The cord of a rewirable connector has to stand a 100 N pull without loading its terminals. This part presses the sheath down into a saddle in the housing.

Datum: the plane of two boss tops, midway between them. The bosses are 5.2 mm across, 7.6 mm either side of the middle, with pilots 11 mm deep for 2.6x13 screws with 4.9 mm heads. The cord passes between them, square to their line. Its saddle has a 5 mm radius and lies 3 mm below the datum at its lowest. It consists of two ribs, 1 mm thick, with their centres 1.5 mm either side of the bosses' line.

Sheaths run from 6 to 10 mm, and the same part must serve them all; a 10 mm cord is squeezed to about 7.5. The sheath must not be cut. Indoor, flame retardant, fitted and refitted by electricians with a screwdriver.

The saddle's two ribs leave a gap between them, so the bar carries a single tooth that presses the sheath into it. The cord is held by the kink as well as by pressure.

The tooth's tip is 0.8 mm wide and flat, with flanks at 20°. Either side of it the underside is hollowed to an 8 mm radius and rounded off toward the edges at 2.7 mm, so the sheath bends round the bar and isn't cut.

Run right down, the tooth is 3 mm above the saddle, which grips a 6 mm cord. On a 10 mm cord the bar stands 4.5 mm up. Its ears are 2.5 mm thick, so the screws still enter by 13 - 2.5 - 4.5 = 6 mm.

The middle is 4.4 mm high, for stiffness between screws 15.2 mm apart. Flame-retardant PA6 with 30% glass serves the same end. With no undercuts, it comes from a plain two-plate mould.

The model, in FreeCAD:

```python
"""Cord clamp bar."""

import math

import FreeCAD as App
import Part
from FreeCAD import Vector

CLEARANCE_D = 2.9
CLAMP_X = 7.6
SADDLE_R = 5
BAR_W, BAR_EAR, BAR_H, BAR_ARCH, BAR_ARCH_R, BAR_CROWN_R = 5.2, 2.5, 4.4, 0.8, 8, 2.7
TOOTH_TIP, TOOTH_FLANK = 0.8, 20

X, Y, Z = Vector(1, 0, 0), Vector(0, 1, 0), Vector(0, 0, 1)


def bar_arch():
    """The hollow under the clamp bar; it is crowned, so that the cord bends round it."""
    centre = BAR_ARCH - BAR_ARCH_R
    # The profile hangs below the axis, which keeps the seam out of the bar.
    crown = centre - BAR_ARCH_R
    rim = crown - BAR_CROWN_R
    outline = Part.makePolygon([
        Vector(0, -BAR_CROWN_R, rim),
        Vector(0, -BAR_W, rim),
        Vector(0, -BAR_W, centre),
        Vector(0, BAR_W, centre),
        Vector(0, BAR_W, rim),
        Vector(0, BAR_CROWN_R, rim),
    ])
    arc = Part.Arc(
        Vector(0, BAR_CROWN_R, rim), Vector(0, 0, crown), Vector(0, -BAR_CROWN_R, rim)
    ).toShape()
    profile = Part.Face(Part.Wire(outline.Edges + [arc]))
    return profile.revolve(Vector(0, 0, centre), Y, 360)


def tapered_bar(length, bottom, top, height):
    """A bar along X, centred, whose width goes from bottom to top over its height."""
    x = -length / 2
    section = Part.makePolygon([
        Vector(x, -bottom / 2, 0),
        Vector(x, bottom / 2, 0),
        Vector(x, top / 2, height),
        Vector(x, -top / 2, height),
        Vector(x, -bottom / 2, 0),
    ])
    return Part.Face(section).extrude(X * length)


# The ears run past the envelope, which rounds their ends.
end = CLAMP_X + BAR_W
points = [
    (end, 0), (end, BAR_EAR), (5, BAR_EAR), (4.8, BAR_H),
    (-4.8, BAR_H), (-5, BAR_EAR), (-end, BAR_EAR), (-end, 0), (end, 0),
]
outline = Part.makePolygon([Vector(x, -BAR_W, z) for x, z in points])
bar = Part.Face(outline).extrude(Y * (2 * BAR_W))
top_edges = [
    e for e in bar.Edges
    if e.BoundBox.ZMin > BAR_H - 0.01 and e.BoundBox.XLength < 0.01
]
bar = bar.makeFillet(1.5, top_edges).cut(bar_arch())

tooth_h = 2 * BAR_ARCH
tooth_root = TOOTH_TIP + 2 * tooth_h * math.tan(math.radians(TOOTH_FLANK))
tooth = tapered_bar(2 * SADDLE_R, TOOTH_TIP, tooth_root, tooth_h)

top_w = BAR_W - 2 * BAR_H * math.tan(math.radians(1))
half_cone = Part.makeCone(BAR_W / 2, top_w / 2, BAR_H, Vector(0, 0, 0), Z, 180)
right_end = half_cone.rotated(Vector(0, 0, 0), Z, -90).translated(X * CLAMP_X)
left_end = half_cone.rotated(Vector(0, 0, 0), Z, 90).translated(X * -CLAMP_X)
envelope = tapered_bar(2 * CLAMP_X, BAR_W, top_w, BAR_H)
envelope = envelope.multiFuse([right_end, left_end]).removeSplitter()

holes = [
    Part.makeCylinder(CLEARANCE_D / 2, 2 * BAR_H, Vector(x, 0, -BAR_H))
    for x in (-CLAMP_X, CLAMP_X)
]

result = bar.fuse(tooth).removeSplitter().common(envelope).cut(holes).removeSplitter()
Part.show(result)
```
